This shelf is the floor under two stacked network switches at the rear of a server chassis, and the roof over five fans. The switches slide in from the rear and weigh 90 N together.

Datum: the shelf's top face, middle, chassis rear face; y runs inward.

- Side walls: inner faces at x = ±217.6, riveted at y = 8, 100 and 195, 8 above the datum.
- Bulkhead: face at y = 218, riveted at x = ±81 and ±171, 8.5 up. An air duct 70 wide stands against its middle and must stay free.
- Below: four fan dividers at x = ±43.6 and ±130.9, with 13 mm flanges toward -x, riveted 7.7 from the divider's middle at y = 15, 76 and 135. A cross screen is riveted at y = 150, at x = ±43.6, ±130.9 and ±205.
- The fans' tops pass 4.9 below the datum.

Hands reach in at the rear edge. 4,000 a year.

The switches need a smooth floor, and the fans leave under 5 mm below it. I use 1.2 mm galvanised steel, punched and folded, which at 4,000 a year needs no die of its own.

Sides turned up 16 mm take the wall rivets and stiffen the short edges; the hem at the rear and the lips at the bulkhead stiffen the long ones. At the bulkhead two lips 7 high start 39 mm from the middle, so the duct has its room. Each has two tongues, 10 wide and 13 high, for the rivets.

The rear edge is folded under in an open hem 4.4 high, so hands meet a round edge. That leaves 0.5 mm over the fans.

Shallow ribs, only 0.6 deep, stiffen the flat areas between the rivet lines: five near the mouth, five behind them and one long one across the back. They point down, so nothing stands up in the switch's way, and they end well above the hem's underside. Rivets are countersunk for the same reason.

The model, in FreeCAD:

```python
"""Shelf A. Here z runs up from the chassis's underside, so the brief's datum, the shelf's top face, lies at z = SHELF_A."""

import FreeCAD as App
import Part
from FreeCAD import Vector

WIDTH = 445
T = 1.2
GAP = 2.5                                       # between the chassis's outer skin and the side wall
SKIN = WIDTH / 2 - T                            # inner face
WALL = SKIN - GAP - T
SIDES = (-1, 1)
RIVET_HOLE = 3.1
RIVET_SINK = 4.5
RIVET_EDGE = 7.7
HEM_R, HEM_L = 1, 7                             # the hems are open, so that the sheet does not crack
HEM_H = 2 * (T + HEM_R)
SHELF_A = 241.5
BULKHEAD = 218
LIP = 16
RIB = 0.6
DUCT_X = 35
FAN_PITCH = (2 * WALL + T) / 5
FAN_X = [FAN_PITCH * (i - 2) for i in range(5)]
DIVIDER_X, DIVIDER_L = [x + FAN_PITCH / 2 for x in FAN_X[:4]], 141.8
BAY_X = (-171, -81, 81, 171)                    # the rivets at the bulkhead, and their tongues


def at(x, y, z, way=(0, 0, 1)):
    """A place whose z axis points the given way."""
    return App.Placement(Vector(x, y, z), App.Rotation(Vector(0, 0, 1), Vector(*way)))


IN = (0, 1, 0)
z = SHELF_A - T
SEAMS = {
    "fan dividers": [at(x - RIVET_EDGE, y, z) for x in DIVIDER_X for y in (15, 76, 135)],
    "screen head": [at(x, DIVIDER_L + 8.3, z) for x in (-205, *DIVIDER_X, 205)],
    "shelves to bulkhead": [at(x, BULKHEAD, SHELF_A + 8.5, IN) for x in BAY_X],
    "shelf A": [at(s * WALL, y, SHELF_A + 8, (s, 0, 0)) for s in SIDES for y in (8, 100, 195)],
}


def fillet_at(shape, radius, points):
    """Fillets the edges whose midpoints are given."""
    edges = [e for e in shape.Edges if any((e.CenterOfMass - p).Length < 0.01 for p in points)]
    return shape.makeFillet(radius, edges)


def hem(z, half):
    """The rear edge of a sheet whose top lies at z, folded under."""
    r = HEM_H / 2

    def p(y, z):
        return Vector(-half, y, z)

    outline = [
        Part.LineSegment(p(HEM_L, z), p(r, z)),
        Part.Arc(p(r, z), p(0, z - r), p(r, z - HEM_H)),
        Part.LineSegment(p(r, z - HEM_H), p(HEM_L, z - HEM_H)),
        Part.LineSegment(p(HEM_L, z - HEM_H), p(HEM_L, z - HEM_H + T)),
        Part.LineSegment(p(HEM_L, z - HEM_H + T), p(r, z - HEM_H + T)),
        Part.Arc(p(r, z - HEM_H + T), p(r - HEM_R, z - r), p(r, z - T)),
        Part.LineSegment(p(r, z - T), p(HEM_L, z - T)),
        Part.LineSegment(p(HEM_L, z - T), p(HEM_L, z)),
    ]
    wire = Part.Wire([part.toShape() for part in outline])
    return Part.Face(wire).extrude(Vector(2 * half, 0, 0))


def rivet_holes(body, places, grip=2 * T):
    """Holes that are countersunk on the outer faces of a seam."""
    sink = (RIVET_SINK - RIVET_HOLE) / 2
    r, z = RIVET_HOLE / 2, grip / 2
    cutter = Part.makeCylinder(r, 2 * (z - sink), Vector(0, 0, sink - z)).multiFuse([
        Part.makeCone(r + sink, r, sink, Vector(0, 0, -z)),
        Part.makeCone(r, r + sink, sink, Vector(0, 0, z - sink)),
    ])
    return body.cut([cutter.transformed(place.toMatrix()) for place in places])


def emboss(body, places, l, w, h, r=3, t=T):
    """Forms with a flat top of l x w and walls at 45 degrees, raised from the face that the places lie on."""
    # The form points down, and its straight root reaches half the sheet's thickness above the place
    form = Part.makeBox(l + 2 * h, w + 2 * h, h + t / 2, Vector(-l / 2 - h, -w / 2 - h, -h))
    corners = [e for e in form.Edges if abs(e.CenterOfMass.z - (t / 2 - h) / 2) < 0.01]
    form = form.makeFillet(r + h, corners)
    form = form.makeChamfer(h, [e for e in form.Edges if e.CenterOfMass.z < -h + 0.01])
    raised = [form.translated(place) for place in places]
    hollow = [form.translated(place + Vector(0, 0, t)) for place in places]
    return body.multiFuse(raised).cut(hollow)


# The floor of a pair of switch bays, with lips along the walls and the bulkhead
depth = BULKHEAD - 5 - 2.5
middle = 2.5 + depth / 2
shelf = Part.makeBox(2 * WALL, depth, LIP + T, Vector(-WALL, 2.5, z))
shelf = shelf.cut(Part.makeBox(2 * (WALL - T), depth, LIP, Vector(T - WALL, 2.5, z + T)))
shelf = fillet_at(shelf, 2 * T, [Vector(s * WALL, middle, z) for s in SIDES])
shelf = fillet_at(shelf, T, [Vector(s * (WALL - T), middle, z + T) for s in SIDES])

length = WALL - 4 - (DUCT_X + 4)
middle = DUCT_X + 4 + length / 2
lip = Part.makeBox(length, 10, 7 + T, Vector(DUCT_X + 4, BULKHEAD - 10, z))
lip = lip.cut(Part.makeBox(length, 10 - T, 7, Vector(DUCT_X + 4, BULKHEAD - 10, z + T)))
lip = fillet_at(lip, 2 * T, [Vector(middle, BULKHEAD, z)])
lip = fillet_at(lip, T, [Vector(middle, BULKHEAD - T, z + T)])

lugs = [Part.makeBox(10, T, 8, Vector(x - 5, BULKHEAD - T, SHELF_A + 5)) for x in BAY_X]

shelf = shelf.multiFuse([
    hem(SHELF_A, WALL - 3),
    lip,
    lip.mirror(Vector(0, 0, 0), Vector(1, 0, 0)),
    *lugs,
]).removeSplitter()
shelf = rivet_holes(shelf, SEAMS["shelves to bulkhead"])

shelf = emboss(shelf, [Vector(x - 2, 20.5, z) for x in FAN_X], 62, 21, RIB)
shelf = emboss(shelf, [Vector(x, 96, z) for x in FAN_X], 28, 90, RIB, 5)
shelf = emboss(shelf, [Vector(0, 167, z)], 416, 14, RIB)
shelf = rivet_holes(shelf, SEAMS["shelf A"] + SEAMS["fan dividers"] + SEAMS["screen head"])

result = shelf.removeSplitter()
Part.show(result)
```
